A sieving conveyor on a beach robot has a roller chain along each edge. Between the two sprockets the upper run would sag under sand and litter, so each chain needs something to slide on.

Interfaces, from the lower sprocket's axis, along the slope and square to it:

- Sprocket axes 838 mm apart, teeth reaching 51 mm from each. The lower one moves 4 mm up and 10 mm down the slope for tensioning.
- Undersides of the chain's plates: 43 mm above the axes.
- The chain lies 18 to 32 mm inward from the inner face of a 5 mm steel side rail.
- The return run passes below the axes.

The chain moves at 0.3 m/s in wet, salty sand and presses with about 200 N along its whole length. Oil isn't allowed, as sand would stick to it. 60 a year.

No oil and plenty of salt point to acetal: it slides dry on steel chain, doesn't rust and hardly swells in water. The pressure is tiny, 200 N over two 3 mm plates and the 670 mm between the bar's bevels, or about 0.05 MPa. Sand will set the wear, so the part is a cheap bar that can be replaced.

It is sawn to 700 × 32 × 15 mm. The 32 mm width reaches from the rail to just under the chain's inner plates. The length starts 70 mm from the lower axis and ends 68 mm from the upper, which keeps about 15 mm clear of the teeth even with the lower sprocket moved up.

Three M6 threads are tapped into the edge that lies on the rail, 70, 360 and 620 mm from the lower end. The screws come through the rail from outside, so no head lies in the chain's way. The holes are 22 mm deep and leave the inner edge closed.

Acetal grows by about 0.1 mm per metre and degree more than the steel rail, so 30 °C of warming shifts the screw that is 290 mm from the middle one by 0.9 mm. A round 6.6 mm hole in the rail gives it only 0.3 mm, and the bar would be strained and could bow. The rail's designer is therefore asked to make the two outer holes slots along the slope, 6.6 mm wide and 10 mm long, which give the screws 2 mm each way. The middle hole stays round and keeps the bar in its place.

The chain rises and falls by 0.4 mm as it leaves the 24-tooth sprocket, and sags a little more before it reaches the bar, so its plates would strike the edge of a square end. Both 32 mm wide faces therefore have a bevel at each end, 3 mm deep and 15 mm long; the same bar still fits either rail.

CAD program (CadQuery, mm):

```python
"""Chain guide. The origin is the middle of the edge that lies on the rail, 420 mm up the slope from the lower axis and 35 mm above it.
X points up the slope, and the bar reaches inward from the rail along -Z. GUIDE_SPAN and GUIDE_SCREWS count from the lower axis."""

import cadquery as cq

GUIDE_SPAN, GUIDE_W, GUIDE_H, GUIDE_SCREWS = (70, 770), 32, 15, (140, 430, 690)
GUIDE_BEVEL = (15, 3)  # length and depth, at both ends of both wide faces: they lead the chain's plates on, on either rail


def make_chain_guide():
    end, face, (length, depth) = (GUIDE_SPAN[1] - GUIDE_SPAN[0]) / 2, GUIDE_H / 2, GUIDE_BEVEL
    return (
        cq.Workplane("XY")
        .polyline([(end, depth - face), (end, face - depth), (end - length, face), (length - end, face),
                   (-end, face - depth), (-end, depth - face), (length - end, -face), (end - length, -face)])
        .close()
        .extrude(-GUIDE_W)
        .pushPoints([(s - sum(GUIDE_SPAN) / 2, 0) for s in GUIDE_SCREWS])
        .hole(6, 22)
    )


result = make_chain_guide()
```
